Two battery leads enter the electronics bay of a spray drone through its floor, and each needs a seal. The floor is 2.5 mm thick, in glass-filled nylon, with a 13 mm round hole for each lead; the holes are 22 mm apart. The lead is 8 mm over its silicone insulation and comes up square to the floor.

Take the floor's underside as the datum. Below it is the wet side: hose jets, dust and pesticide. The seal is threaded on the lead before the lug is crimped, and is then pushed into the hole from below by hand. It must stay there when the lead is tugged. Quantity: 6,000 a year.

It has to seal on two surfaces, the lead and the hole's edge, and hold itself in the floor. EPDM stands weather and wet chemicals and is soft enough to be pushed in.

- The bore is 7.4 mm, so an 8 mm lead squeezes the rubber by 0.3 mm all round.
- The waist is 13.4 mm in a 13 mm hole and exactly as long as the floor is thick.
- On the wet side a flange, 16.6 mm across and 2 mm thick, covers the hole's edge and stops the push.
- Above the floor a lip of 14.8 mm catches behind it. From there a nose narrows to 11.6 mm, which leads the grommet into the hole.

It is compression moulded in a mould split along the axis, round a pin that forms the bore. The split frees the waist between flange and lip.

CAD program (FreeCAD, mm):

```python
"""Lead grommet. Seals one battery lead in the floor; origin on the floor's underside."""

import FreeCAD as App
import Part
from FreeCAD import Vector

BODY_FLOOR = 2.5
GROMMET_HOLE = 13
GROMMET_BORE = 7.4


def turned(profile):
    """A solid of revolution about Z from a closed profile of (radius, height)."""
    points = [Vector(radius, 0, height) for radius, height in profile]
    face = Part.Face(Part.makePolygon(points + points[:1]))
    return face.revolve(Vector(0, 0, 0), Vector(0, 0, 1), 360)


r, bore = GROMMET_HOLE / 2, GROMMET_BORE / 2
grommet = turned([(bore, -2), (r + 1, -2), (r + 1.8, -1), (r + 1.8, 0), (r + 0.2, 0), (r + 0.2, BODY_FLOOR), (r + 0.9, BODY_FLOOR),
                  (r + 0.9, BODY_FLOOR + 0.6), (r - 0.7, BODY_FLOOR + 4), (bore, BODY_FLOOR + 4)])

result = grommet
Part.show(result)
```
